Reaching down into a snow blower's chute can cost a hand. This part bars the way while letting the snow through. Heights are from the lower edge of the band that carries it; y is measured from the chute's axis, forward or back.

- Band: flat steel, 20 mm high, across the chute's open front. Its inner face is 97 mm forward, and it is flat for 36 mm to each side of the middle. This is the only support.
- Chute: side walls 70 mm from the middle. The back wall is 65 mm back at a height of 114 mm, and 50 mm back at 219 mm.
- Snow rises along the back wall at up to 19 m/s and must not pack.
- No gap across the chute wider than 50 mm.
- A push of 50 N downwards on its far end must not bend it for good.
- Wet, salt.
- 20,000 a year.

A plate or mesh would catch snow, so I use a single hoop of round wire. Two legs, 52 mm apart, rise from the band and slope back across the chute to a crossbar near the back wall. They leave 46 mm between them and 41 mm at each side. The slope lets snow slide along the legs instead of meeting a flat grid.

The crossbar lies 40 mm behind the axis at a height of 144 mm, about 18 mm in front of the wall. A hand laid flat across the chute meets it there and is led out to the front. A hand turned on edge is only about 30 mm thick, though, and can slip through the 46 mm and 41 mm gaps: the hoop keeps the 50 mm limit, but it doesn't bar every hand. So the chute must also carry a warning to stop the engine first and to clear snow only with the machine's clean-out tool.

Pushed down at the crossbar, the legs bend over a lever of 134 mm. With 6 mm wire, 50 N gives 50 x 134 / 42.4 = 158 MPa, below mild steel's 235 MPa; 5 mm wire would reach 273 MPa.

The wire is bent at 12 mm radius, twice its thickness. Each leg starts with a straight upright piece against the band, for the weld. Zinc plating follows welding.

The part in CadQuery (millimetres):

```python
"""Guard wire. The band's lower edge is at z = 546; y = 0 is the chute's axis, and -y is forward."""

import cadquery as cq

GUARD_BOLTS = [(-28, 621), (-24, 556)]


def bent(path, d, r):
    """A rod through the corners of its centre line."""
    centre = cq.Wire.makePolygon([cq.Vector(*p) for p in path]).fillet(r)
    start = cq.Plane(origin=path[0], normal=cq.Vector(*path[1]) - cq.Vector(*path[0]))
    return cq.Workplane(start).circle(d / 2).sweep(centre)


GUARD_FRONT = -98
GUARD_Z = GUARD_BOLTS[1][1]
GUARD_WIRE = (6, 12)
GUARD_PATH = [
    (-26, GUARD_FRONT + 4, GUARD_Z - 8),
    (-26, GUARD_FRONT + 4, GUARD_Z + 20),
    (-26, 40, 690),
    (26, 40, 690),
    (26, GUARD_FRONT + 4, GUARD_Z + 20),
    (26, GUARD_FRONT + 4, GUARD_Z - 8),
]

result = bent(GUARD_PATH, *GUARD_WIRE)
```
